Design the hub that joins a drive wheel's tyre to its gear motor, on an indoor robot cart. Datum: the shoulder on the motor's shaft, z outward.

- Shaft: 20 mm diameter from z = 0 to 35, shoulder 25 mm, M6 thread in its end. Its 6 × 6 × 25 key lies from z = 3.5 to 28.5 and stands 2.5 mm out of the shaft.
- End washer: 25 mm diameter, 4 mm thick.
- Tyre: a polyurethane ring, 160 mm outside, 130 mm bore, 44 mm wide, to lie from z = 6 to 50.
- Behind: four fixed screw heads, 10 mm across on a 70 mm circle, reach z = 2.

The drive gives 24 N m for long spells and 60 N m at its peak, both ways. The wheel presses on the floor with up to 500 N. Floors are dry, with some coolant. We build 400 a year.

Every surface but the keyway is round, so this is a turned part in 6061-T6 with one broached slot.

The key decides whether aluminium will do. At 60 N m it pushes with 60/0.01 = 6 kN on about 19 × 2.5 mm, or 126 MPa, about half of the alloy's yield.

The boss is 40 mm across and 36 long, 1 mm longer than the shaft, so the end washer clamps the hub and not the shaft. Its first 6 mm stand alone, which keeps the web 4 mm off the screw heads. Outside that, a 10 mm web carries a 6 mm rim under the full width of the tyre, and the rest is dished out.

The rim is 129.92 mm across, which leaves 0.04 mm a side for glue. At peak torque the bond sees only about 0.05 MPa. A 1 mm chamfer leads the tyre on.

CAD program (build123d, mm):

```python
"""Wheel hub."""

from functools import cache
from build123d import *

WHEEL_W = 44
RIM_D = 130
HUB_BOSS, HUB_LENGTH, HUB_WEB, HUB_RIM, HUB_INSET = 40, 36, 10, 6, 6
AXLE_D = 20
KEY = 6
LEAD_IN = 0.5
BOND = 0.04
FIT = 0.04


def section(points, plane=Plane.XZ):
    """A closed outline; on the XZ plane its points are (radius, z)."""
    with BuildSketch(plane) as s:
        Polygon(*points, align=None)
    return s.sketch


HUB_DISH = (HUB_BOSS, RIM_D - 2 * HUB_RIM, HUB_INSET + HUB_WEB)  # inner and outer diameter, floor
KEYWAY_TO = AXLE_D / 2 + 2.8
TYRE_SEAT, HUB_BORE, HUB_TOP = RIM_D - 2 * BOND, AXLE_D + FIT / 2, HUB_INSET + WHEEL_W
HUB_OUTSIDE = [(HUB_BOSS / 2, 0), (HUB_BOSS / 2, HUB_INSET), (TYRE_SEAT / 2, HUB_INSET), (TYRE_SEAT / 2, HUB_TOP - 1), (TYRE_SEAT / 2 - 1, HUB_TOP)]
HUB_INSIDE = [(HUB_BORE / 2 + LEAD_IN, 0), (HUB_BORE / 2, LEAD_IN), (HUB_BORE / 2, HUB_LENGTH), (HUB_BOSS / 2, HUB_LENGTH), (HUB_BOSS / 2, HUB_DISH[2]), (HUB_DISH[1] / 2, HUB_DISH[2]), (HUB_DISH[1] / 2, HUB_TOP)]


@cache
def make_wheel_hub():
    with BuildPart() as part:
        revolve(section(HUB_OUTSIDE + HUB_INSIDE[::-1]), Axis.Z)
        Box(KEYWAY_TO, KEY + FIT / 2, HUB_LENGTH, align=(Align.MIN, Align.CENTER, Align.MIN), mode=Mode.SUBTRACT)
    return part.part


result = make_wheel_hub()
```
